This lid shuts a greased worm reducer and holds the upper bearing of its upright shaft. Datum: the shaft's axis and the lid's underside, in mm.
- Case rim: x −33 to 51, y −24.5 to 43, corners of radius 8, with a gasket between.
- M4 screws at (−15, −25), (0, 43.5), (44, −25), (44, 43.5).
- 3 mm dowels, fixed in the case, at (26.3, −26) and (26.3, 44.5).
- Ball bearing 22 outside and 7 wide, its lower face level with the underside. Its outer ring must slide.
- Above the bearing sits a wave washer, 17 inside and 21.6 outside, pressed to 1.5 high; it pushes with 50 N.
- The shaft ends level with the bearing's top and must touch nothing.
- Worm thrust up to 25 N; sideways load under 20 N.
- 3,000 a year.

The bearing's place matters more than the cover, so the seat and both dowel holes are cut in one set-up. Apart from the screw holes, the rest stays as cast in A380, which suits a flat plate with one cup and 3,000 a year.

Bearing and washer need 7 + 1.5 = 8.5 mm of depth. The plate is only 4 mm thick, so the seat rises into a round boss 30 mm across, with a wall of about 4 mm at its foot. The bore is 22.01 mm, which lets the outer ring slide and the washer push it.

A relief goes 1.2 mm deeper inside the washer's ring and leaves 3 mm of metal above.

The screws and dowels lie on or just outside the rim's line, so small round ears carry them. The forces, 75 N at most along the shaft, are slight for four M4 screws.

CAD program (FreeCAD, mm):

```python
"""Gearcase lid.

Drawn where it sits in the machine: the shaft's axis stands at x = -58.03, y = -38, and the lid's underside lies at z = 85.
"""

import math
import FreeCAD as App
import Part
from FreeCAD import Vector

Z = Vector(0, 0, 1)
STOCK = 0.6
PILLAR = 8.4
CLEARANCE = {2.5: 2.9, 3: 3.4, 4: 4.5, 5: 5.5, 6: 6.6, 8: 9}


def cos(degrees):
    return math.cos(math.radians(degrees))


def tan(degrees):
    return math.tan(math.radians(degrees))


SPUR_M = 1
PINION_TEETH = 22
GEAR_TEETH = 44
WORM_M = 1.5
WORM_D = 18
WORM_WHEEL_TEETH = 23
LEAD_ANGLE = math.degrees(math.asin(WORM_M / WORM_D))  # under 5 degrees: it locks itself
WORM_WHEEL_D = WORM_WHEEL_TEETH * WORM_M / cos(LEAD_ANGLE)
WORM_CENTRES = (WORM_D + WORM_WHEEL_D) / 2
SPUR_CENTRES, OUTPUT_RISE = SPUR_M * (PINION_TEETH + GEAR_TEETH) / 2, 16
OUTPUT_X = -SPUR_CENTRES * cos(OUTPUT_RISE)
WORM_X, WORM_Y = OUTPUT_X - WORM_CENTRES, -38  # the upright worm shaft
MOTOR_Z = 70
CROSS_PIN = 3
BEARING, BEARING_SEAT = (8, 22, 7), 22.01  # 608, tight on the shaft; the outer rings slide in H7
WAVE_WASHER = (17, 21.6, 0.3)
WAVE_GAP = 1.5
WORM_WHEEL_END = 15
UPPER_BEARING_Z = MOTOR_Z + WORM_WHEEL_END
CASE = (-91, -7, -62.5, 5)
LID_T = 4
LID_SEAT = BEARING[2] + WAVE_GAP
CASE_PILLARS, PILLAR_D = [(-73, -63), (-58, 5.5), (-14, -63), (-14, 5.5)], 9.2
CASE_DOWELS = [(OUTPUT_X, -64), (OUTPUT_X, 6.5)]
LID_HOLES = [(x, y, CLEARANCE[4]) for x, y in CASE_PILLARS] + [(x, y, CROSS_PIN + 0.03) for x, y in CASE_DOWELS]


def oblong(z, x0, x1, y0, y1, radius, inset=0):
    """A level rectangle with round corners, drawn in by `inset`."""
    r = radius - inset
    centres = [
        (x1 - radius, y1 - radius),
        (x0 + radius, y1 - radius),
        (x0 + radius, y0 + radius),
        (x1 - radius, y0 + radius),
    ]
    arcs = []
    for i, (x, y) in enumerate(centres):
        circle = Part.Circle(Vector(x, y, z), Z, r)
        arcs.append(Part.Arc(circle, i * math.pi / 2, (i + 1) * math.pi / 2))
    edges = []
    for arc, following in zip(arcs, arcs[1:] + arcs[:1]):
        edges.append(arc.toShape())
        edges.append(Part.LineSegment(arc.EndPoint, following.StartPoint).toShape())
    return Part.Wire(edges)


def boss(at, d, length, draft, edge=0):
    """A round boss or core, d across at `at`."""
    solid = Part.makeCone(d / 2, d / 2 - length * tan(draft), length, at, Z)
    if edge:
        rim = [e for e in solid.Edges if e.CenterOfMass.z > at.z + length - 0.01]
        solid = solid.makeFillet(edge, rim)
    return solid


def cast_lid():
    plate = Part.makeLoft([
        oblong(UPPER_BEARING_Z, *CASE, 8),
        oblong(UPPER_BEARING_Z + LID_T, *CASE, 8, LID_T * tan(3)),
    ], True, True)
    bosses = [
        boss(Vector(x, y, UPPER_BEARING_Z), d, LID_T, 3)
        for places, d in ((CASE_PILLARS, PILLAR_D), (CASE_DOWELS, PILLAR))
        for x, y in places
    ]
    shaft = Vector(WORM_X, WORM_Y, UPPER_BEARING_Z)
    bosses.append(boss(shaft, BEARING[1] + 8, LID_SEAT + 4.2, 3, 2))
    lid = plate.multiFuse(bosses).removeSplitter()
    lid = lid.cut(boss(shaft, BEARING[1] - 2 * STOCK, LID_SEAT - STOCK, 2))
    return lid.cut(boss(shaft, WAVE_WASHER[0], LID_SEAT + 1.2, 3))


lid = cast_lid()
lid = lid.cut(Part.makeCylinder(BEARING_SEAT / 2, LID_SEAT, Vector(WORM_X, WORM_Y, UPPER_BEARING_Z), Z))
for x, y, d in LID_HOLES:
    lid = lid.cut(Part.makeCylinder(d / 2, LID_T + 2, Vector(x, y, UPPER_BEARING_Z - 1), Z))

result = lid.removeSplitter()
Part.show(result)
```
